A round cable chain hangs in a loop between a machine's side panel and a sliding carriage. Each end needs a support, the same for both.

Take the mounting face as datum, at the middle between its two M6 screws, which are 40 mm apart on a level line. One support goes on 2 mm sheet steel, the other on a steel bar with tapped holes. The chain ends in a swivel gland with an M40 x 1.5 thread, pointing up. Its axis must be 40 mm out from the face and its seat 80 mm below the screws. Gland and lock nut are both 46 mm across flats, and the nut is turned from above with a spanner.

The chain pulls down with up to 50 N, including swing. Dry indoor air. 80 a year.

At 80 a year and 50 N, a folded bracket is enough: 2 mm DC01 sheet, laser-cut, bent once and powder-coated.

The shelf lies 80 mm below the screws, with a 40.5 mm hole for the gland 40 mm out. Its size follows from the lock nut, which is 53 mm across corners. A width of 64 mm and a depth of 72 mm leave about 5 mm round the nut at the sides and front. The two front corners are rounded to 12 mm. The upright runs 15 mm above the screw line and has two 7 mm holes, a little play for M6.

The highest bending is in the upright and at the fold: 50 N x 40 mm over a section 64 mm wide and 2 mm thick gives 47 MPa, well inside what this steel takes. The inside bend radius is 2 mm, one sheet thickness.

The part in CadQuery (millimetres):

```python
"""Cable hanger."""

import cadquery as cq

SHEET = 2
LOOP_Y = 40
LOOP_DROP = 80
LOOP_HOLE = 40.5
HANGER_SCREWS = [(-20, 0), (20, 0)]

# Sheet bent to an inner radius of one thickness
hanger = (
    cq.Workplane("YZ")
    .moveTo(0, 15)
    .lineTo(0, -LOOP_DROP + 2 * SHEET)
    .tangentArcPoint((2 * SHEET, -LOOP_DROP), relative=False)
    .lineTo(LOOP_Y + 32, -LOOP_DROP)
    .lineTo(LOOP_Y + 32, -LOOP_DROP + SHEET)
    .lineTo(2 * SHEET, -LOOP_DROP + SHEET)
    .tangentArcPoint((SHEET, -LOOP_DROP + 2 * SHEET), relative=False)
    .lineTo(SHEET, 15)
    .close()
    .extrude(32, both=True)
    .edges("|Z")
    .edges(">Y")
    .fillet(12)
)

screw_holes = (
    cq.Workplane("XZ", origin=(0, SHEET, 0))
    .pushPoints(HANGER_SCREWS)
    .circle(7 / 2)
    .extrude(SHEET)
)
loop_hole = (
    cq.Workplane("XY", origin=(0, LOOP_Y, -LOOP_DROP))
    .circle(LOOP_HOLE / 2)
    .extrude(SHEET)
)

result = hanger.cut(screw_holes).cut(loop_hole)
```
